A gantry's vertical ram slides in guide blocks beside it. This part holds the right-hand pair, on the front of a 500 mm high carriage plate. Dimensions are from the plate's front and its mid-height.

The ram's axis is 115 mm in front. The blocks' mounting faces look right, 156 mm from that axis. Each block is 90 mm wide and 97 mm long, with four M10 threads at 52 x 72 mm; their middles are 175 mm above and 110 mm below. Two buffers, 50 mm in diameter and 50 mm long with M10 studs, sit on this part: one facing up at 240 mm above and 160 mm in front, one facing down at 165 mm below and 115 mm in front, where a lug on the ram comes up from beneath. Two sheet covers, one above the other, close the front. The lower block takes up to 11 kN, sideways or fore and aft. The rack's mesh depends on this side, so after removal it must return exactly.

A leg with blocks on one face and a foot on the plate is an angle, but none is rolled in this size. I weld two 30 mm plates of S235, 480 mm long, with full penetration, stress-relieve the angle, mill it to 229 x 127 x 25.4 mm, and grind the seats; it finishes 25 mm thick.

Sideways is the hard case. The 11 kN acts 115 mm off the plate, 90 mm above the foot. That is 1.0 kN·m, and over some 180 mm of leg it gives about 53 MPa.

The lower buffer needs room where the leg would be. I mill a notch into the lower end, 75 mm deep and 72 mm wide with 10 mm corners. Its floor carries the buffer, and lies 6 mm below the lower block.

Four M12 screws in 15 mm holes clamp the foot without locating it. Two reamed holes, 270 mm apart, slip over 10 mm dowels in the plate and bring the angle back to its place. The covers screw into the leg's front edge.

The model, in CadQuery:

```python
"""Guide angle. The right one; only the rack's side is dowelled."""

import math
import cadquery as cq

TUBE = 203.2
CLEAR = {5: 5.5, 6: 6.6, 8: 9, 10: 11, 12: 13.5, 16: 18, 20: 22}  # clearance holes, ISO 273
LEAD_IN = 0.5  # chamfer at shaft ends and bores
EDGE_BREAK = 0.4  # chamfer on the cut edges that a hand meets
DOWEL_FREE = 10.02


def pair(size, middle=0):
    return [middle - size, middle + size]


def grid(xs, ys):
    return [(x, y) for x in xs for y in ys]


RAIL_30 = dict(w=28, h=26, waist=20.5, top=42, block=90, body=58, flange=16, gap=6, steel=70, long=97.4, screw="Cap screw M8x25", holes=grid(pair(26), pair(36)))
BUFFER_THREAD_L = 22
RAM_GAP = 13
RAM_AHEAD = RAM_GAP + TUBE / 2
GUIDE_STOCK, GUIDE_SKIM, GUIDE_L = (228.6, 127, 25.4), 0.4, 480
GUIDE_LEG, GUIDE_FOOT, GUIDE_T = (size - GUIDE_SKIM for size in GUIDE_STOCK)
Z_BLOCKS = (-110, 175)
GUIDE_BLOCK_SCREWS = [(x - block, RAM_AHEAD + y) for block in Z_BLOCKS for x, y in RAIL_30["holes"]]  # in the right angle, whose x points down
GUIDE_SCREW_AT, GUIDE_SCREW_HOLE = 89, 15  # wide holes let the left angle close on the ram
GUIDE_SCREWS, GUIDE_DOWELS = pair(70) + pair(200), pair(135)
GUIDE_BUFFER_AT = RAM_AHEAD + 45
NOTCH_L, NOTCH_W, NOTCH_R = 75, 72, 10  # in each angle's lower end, for the buffer that stops the rising ram
NOTCH_FLOOR = GUIDE_L / 2 - NOTCH_L
GUIDE_BUFFERS = [(-GUIDE_L / 2, GUIDE_BUFFER_AT), (NOTCH_FLOOR, RAM_AHEAD)]
COVER_AT = 122
COVER_SCREWS = pair(93)
COVER_THREAD_L = 14
GUIDE_COVER_HOLES = [at + d for at in pair(COVER_AT) for d in COVER_SCREWS]


def angle_bar(w, h, wall, length):
    """Along x, with its heel on the axis and its legs along +y and +z."""
    return (
        cq.Workplane("YZ")
        .polyline([(0, 0), (w, 0), (w, wall), (wall, wall), (wall, h), (0, h)])
        .close()
        .extrude(length / 2, both=True)
    )


def dowel_holes(piece, points, z, d):
    """Reamed holes in the piece, chamfered on the face at z; z = 0 is its underside."""
    side = 1 if z else -1
    face = cq.Workplane(cq.Plane((0, 0, z), (1, 0, 0), (0, 0, side)))
    return (
        piece.copyWorkplane(face)
        .pushPoints([(x, side * y) for x, y in points])
        .cskHole(d, round(d) + 2 * LEAD_IN, 90)
    )


def guide_angle():
    """It seats on the carriage plate at z = 0, and carries two guide blocks on y = 0; its lower end is toward +x."""
    angle = angle_bar(GUIDE_FOOT, GUIDE_LEG, GUIDE_T, GUIDE_L)
    angle = angle.faces("<X or >X").edges().chamfer(EDGE_BREAK)

    notch = (
        cq.Workplane("XZ")
        .center(GUIDE_L / 2, RAM_AHEAD)
        .rect(2 * NOTCH_L, NOTCH_W)
        .extrude(-GUIDE_T)
        .edges("|Y")
        .fillet(NOTCH_R)
    )
    angle = angle.cut(notch)

    angle = (
        angle.copyWorkplane(cq.Workplane("XY", origin=(0, 0, GUIDE_T)))
        .pushPoints(grid(GUIDE_SCREWS, [GUIDE_SCREW_AT]))
        .hole(GUIDE_SCREW_HOLE)
    )
    angle = (
        angle.copyWorkplane(cq.Workplane("XZ"))
        .pushPoints(GUIDE_BLOCK_SCREWS)
        .hole(CLEAR[10])
    )
    angle = (
        angle.copyWorkplane(cq.Workplane("XY", origin=(0, GUIDE_T / 2, GUIDE_LEG)))
        .pushPoints([(x, 0) for x in GUIDE_COVER_HOLES])
        .hole(6, COVER_THREAD_L)
    )
    for x, z in GUIDE_BUFFERS:
        thread = (
            cq.Workplane("YZ", origin=(x, GUIDE_T / 2, z))
            .circle(10 / 2)
            .extrude(-math.copysign(BUFFER_THREAD_L, x))
        )
        angle = angle.cut(thread)
    return angle


result = dowel_holes(guide_angle(), grid(GUIDE_DOWELS, [GUIDE_SCREW_AT]), GUIDE_T, DOWEL_FREE)
```
